At 2,000 a year, we need the short rod that joins a gripper's crossbar to the lever of one finger. Its datum is the lower pin, 3 mm in diameter and 14 mm long. The pin turns in a crossbar arm 6 mm wide, which reaches 4 mm above the pin and 4 mm beyond it, so this part has to hold the pin.

The upper pin is also 3 mm, parallel and 14.2 mm away. It is fixed in the finger's side plates, with 14 mm free between its spacers, and this part turns on it. The part leans between 14° and 20° from upright. It carries up to 84 N pushing and 70 N pulling from the air, and up to 172 N when the finger is knocked at the end of its travel. The finger's soft underside passes 6 mm from the upper pin's axis, and a plate comes within 6 mm below the lower one.

The load is small: the two cheeks at the lower pin see 172 / (2 × 3.7 × 5) = 4.6 MPa. The joints therefore set the sizes. I mill a block of 6061-T6, 8 mm thick and 13.6 mm wide, which has 0.4 mm of play between the spacers and is long enough on the upper pin to stay square.

Both pin holes are made in the same set-up as the outline, since their 14.2 mm distance decides whether the four fingers close together. A 6.2 mm fork takes the arm. Its round crown lies 9 mm above the lower pin, clear of the arm's corners at full lean.

Only one cheek grips the lower pin, with a 2.98 mm hole. The other is reamed to 3.03 mm, so pressing the pin in doesn't squeeze the fork shut. The lower end is a 4 mm radius and the top corners are rounded by 1 mm, which clears the plate and the finger.

CAD program (CadQuery, mm):

```python
"""Link."""

import cadquery as cq

PIN_D = 3  # dowel pins, ISO 2338 m6
PRESS_D = 2.98  # reamed seat that grips a pin; each pin has one, and slips through all else
RUN_D = 3.03  # reamed bore that slips or turns on a pin
SIDE_PLAY = 0.4  # of the link between its spacers: two moulded spacers, the gap between the side plates and the block stray 0.3 together
FORK_PLAY = 0.2
LEAD_IN = 0.3
PLATE_GAP = 17
SPACER_T = 1.5
BLOCK_T = 8
BLOCK_W = PLATE_GAP - 2 * SPACER_T - SIDE_PLAY
LINK_L = 14.2
LINK_TOP, LINK_TOP_R = 4, 1
FORK_DEPTH = 9  # from the lower pin to the crown of the fork
ARM_W = 6
FORK_W = ARM_W + FORK_PLAY


def link_outline():
    """Seen along the pins; the lower pin is the origin."""
    return (
        cq.Workplane("XY")
        .moveTo(-BLOCK_T / 2, 0)
        .threePointArc((0, -BLOCK_T / 2), (BLOCK_T / 2, 0))
        .lineTo(BLOCK_T / 2, LINK_L + LINK_TOP)
        .lineTo(-BLOCK_T / 2, LINK_L + LINK_TOP)
        .close()
    )


link = (
    link_outline()
    .extrude(BLOCK_W / 2, both=True)
    .edges("|Z and >Y")
    .fillet(LINK_TOP_R)
)
link = (
    link.faces(">Z")
    .workplane(origin=(0, 0, 0))
    .hole(PRESS_D)
    .pushPoints([(0, 0)])
    .hole(RUN_D, BLOCK_W / 2)  # only the far cheek grips the pin, so pressing doesn't close the fork
    .pushPoints([(0, LINK_L)])
    .hole(RUN_D)
)
link = (
    link.faces("<Z or >Z")
    .edges("%CIRCLE")
    .filter(lambda e: abs(2 * e.radius() - PIN_D) < 0.1)
    .chamfer(LEAD_IN)
)

mouth = -BLOCK_T / 2
fork = cq.Workplane("YZ").slot2D(2 * FORK_DEPTH, FORK_W).extrude(BLOCK_T, both=True)
lead_in = (
    cq.Workplane("YZ")
    .polyline([
        (mouth, -FORK_W / 2 - LEAD_IN),
        (mouth + LEAD_IN, -FORK_W / 2),
        (mouth + LEAD_IN, FORK_W / 2),
        (mouth, FORK_W / 2 + LEAD_IN),
    ])
    .close()
    .extrude(BLOCK_T, both=True)
)

result = link.cut(fork).cut(lead_in)
```
